- Closes the hollow underside of a drone's motor mount, keeps the leads in, lets the motor's cooling air in and lets water out.
- Datum: the motor's axis, and the mount's flat rim that the cover meets; x points outward along the arm.
- The mount's outline is a 60 mm circle that tapers to a neck 36 mm wide at x = -46. The neck's solid block starts at x = -32 and hangs 12 mm below the rim.
- M3 threads, 7.5 mm deep, open in the rim at (0, ±22).
- Leads inside hang 6 mm below the rim.
- The cover may not hang lower than the neck.
- It carries only its own weight, in vibration, dust and damp.
- 960 a year.

With no load to carry and 960 a year to make, this is a moulding in PA6-GF30 with a 1.5 mm wall. It is a cup 9 mm deep. That leaves 7.5 mm inside, so the leads clear the floor by 1.5 mm, and it stays 3 mm above the bottom of the neck.

The end toward the neck is left open, 0.3 mm short of the block at the rim and 0.8 mm at the floor. So narrow a gap can hold water. Air enters through four slots of 5 x 26 mm in the floor, together about 500 mm², and water drains there. Everything opens along one direction: the walls lean 3°, the slots run straight through the floor, and the mould needs no slides.

The two screws sit in sunk wells, so their heads don't stick out below. Each well ends in a 1.5 mm seat level with the rim, which puts the clamping force straight onto the mount and not through the thin wall. An M3 x 8 screw then has 6.5 mm of thread.

The part in build123d (millimetres):

```python
"""Mount cover. A cup under the mount, open toward the neck. The motor's air comes in through its slots, and water drains there."""

import math
from build123d import *

MOTOR_R = 645
M3_CLEAR = 3.4
CLAMP_ROWS = (143, 179)
CLAMP_T = 8
TUBE_START, TUBE_L = CLAMP_ROWS[0] - CLAMP_T / 2, 470
GUIDE_LIP = 2
MOUNT_D = 60
NECK_X, NECK_W = -46, 36
TUBE_END = TUBE_START + TUBE_L - MOTOR_R
SEAT_X = TUBE_END + GUIDE_LIP
POCKET_X = SEAT_X + 2
LID_H = 9
LID_EDGE = 2.5
LID_DRAFT = 3
LID_T = 1.5
LID_SCREW_Y = 22
LID_GAP = 0.3
LID_WELL, LID_WELL_WALL = 6.4, 1.2
LID_VENT, LID_VENT_PITCH = (5, 26), 11
UP = (Align.CENTER, Align.CENTER, Align.MIN)


def polar(r, angle):
    return r * math.cos(math.radians(angle)), r * math.sin(math.radians(angle))


def tangent_point(point, r, side):
    """Where a line from the point touches a circle about the origin."""
    return polar(r, math.degrees(math.atan2(point[1], point[0]) + side * math.acos(r / math.hypot(*point))))


def teardrop(inset=0, cut_at=NECK_X):
    """The mount seen from above: a circle that tapers to the neck."""
    neck, touch = (NECK_X, NECK_W / 2), tangent_point((NECK_X, NECK_W / 2), MOUNT_D / 2, -1)
    with BuildSketch() as shape:
        with BuildLine():
            Polyline(touch, neck, (neck[0], -neck[1]), (touch[0], -touch[1]))
            ThreePointArc((touch[0], -touch[1]), (MOUNT_D / 2, 0), touch)
        make_face()
        if inset:
            offset(amount=-inset, kind=Kind.INTERSECTION)
        if cut_at > NECK_X:
            with Locations((cut_at, 0)):
                Rectangle(MOUNT_D, MOUNT_D, align=(Align.MAX, Align.CENTER), mode=Mode.SUBTRACT)
    return shape.sketch


LID_SCREWS = [(0, LID_SCREW_Y), (0, -LID_SCREW_Y)]


def lid_body(wall=0):
    """The cover's outside, or the room inside such a wall, hanging from its rim on z = 0."""
    with BuildPart() as body:
        extrude(teardrop(wall), amount=LID_H - wall, dir=(0, 0, -1), taper=LID_DRAFT)
        fillet(body.faces().sort_by(Axis.Z)[0].edges().filter_by(lambda e: e.bounding_box().size.X > 1), LID_EDGE - wall)
        split(bisect_by=Plane((POCKET_X + LID_GAP, 0, 0), z_dir=(1, 0, math.tan(math.radians(LID_DRAFT)))))
    return body.part


def lid_wells(wall=0):
    """The sunk seats of its screws, or the bosses round them."""
    depth, r = LID_H - (0 if wall else LID_T), LID_WELL / 2 + wall
    with BuildPart() as wells:
        with Locations(*[(x, y, -LID_H) for x, y in LID_SCREWS]):
            Cone(r, r - depth * math.tan(math.radians(1)), depth, align=UP)
    return wells.part


with BuildPart() as lid:
    add(lid_body())
    add(lid_body(LID_T) - lid_wells(LID_WELL_WALL), mode=Mode.SUBTRACT)
    add(lid_wells(), mode=Mode.SUBTRACT)
    with BuildSketch():
        with Locations(*LID_SCREWS):
            Circle(M3_CLEAR / 2)
        with GridLocations(LID_VENT_PITCH, 0, 4, 1):
            SlotOverall(LID_VENT[1], LID_VENT[0], rotation=90)
    extrude(amount=-LID_H, mode=Mode.SUBTRACT)

result = lid.part
```
